- Job: fixes a 10 mm stepper motor to its host and carries the front bearing.
- Datum: the motor's axis.
- Host: two M1.6 screws, 7 mm either side of the axis, on a line square to the terminals' direction.
- Motor: welded flat to the closed end of a steel can 10 mm across. The can's corner radius is 0.6 mm and its floor is open inside 7.3 mm, so the land for welds runs from 7.3 to 8.8 mm across.
- Bearing: a bush with a 5.4 mm spigot is pressed in from the front. Its 6 mm collar stays in front and centres the motor in the host.
- Load: 2 N along the axis, either way.
- Room: 20 mm across the screws; 11 mm the other way.
- Indoor use; 200,000 a year.

A flat plate does all of this, so it is stamped from 0.6 mm DC01 steel, which welds to the can, and nickel plated against rust.

The outline is the can's own 10 mm circle, joined by tangents to round ears of 1.85 mm radius. It is 17.7 mm long. The 1.8 mm holes are the normal clearance for M1.6 and leave 0.95 mm of metal to the edge, just over one and a half thicknesses, which suits piercing. A 3.2 mm screw head clears the can by 0.4 mm.

The seat is 5.37 mm, 0.03 mm under the spigot, for a press fit. A pierced hole has a partly torn wall, so the seat is shaved to bear over its thickness. The 2 N load is small for this fit.

The model, in CadQuery:

```python
"""Flange."""

from math import sqrt
import cadquery as cq

CAN_D = 10
STATOR_BORE = 5.4
PLATE_T = 0.6
FLANGE_SPAN = 17.7
HOLE_D, HOLE_SPACING = 1.8, 14  # ISO 273 clearance for M1.6 screws
SPIGOT_D = STATOR_BORE
SEAT_D = SPIGOT_D - 0.03  # shaved; the press fit holds about 80 N

ear_r, ear = (FLANGE_SPAN - HOLE_SPACING) / 2, cq.Vector(HOLE_SPACING / 2, 0)
slope = (CAN_D / 2 - ear_r) / ear.x
normal = cq.Vector(slope, sqrt(1 - slope**2))
on_hub, on_ear = normal * (CAN_D / 2), ear + normal * ear_r

flange = (
    cq.Workplane("XY")
    # tangents from the can's circle to round ears
    .moveTo(-on_hub.x, on_hub.y)
    .threePointArc((0, CAN_D / 2), (on_hub.x, on_hub.y))
    .lineTo(on_ear.x, on_ear.y)
    .threePointArc((FLANGE_SPAN / 2, 0), (on_ear.x, -on_ear.y))
    .lineTo(on_hub.x, -on_hub.y)
    .threePointArc((0, -CAN_D / 2), (-on_hub.x, -on_hub.y))
    .lineTo(-on_ear.x, -on_ear.y)
    .threePointArc((-FLANGE_SPAN / 2, 0), (-on_ear.x, on_ear.y))
    .close()
    .extrude(PLATE_T)
    .faces(">Z")
    .workplane(origin=(0, 0, 0))
    .hole(SEAT_D)
    .rarray(HOLE_SPACING, 1, 2, 1)
    .hole(HOLE_D)
)

result = flange
```
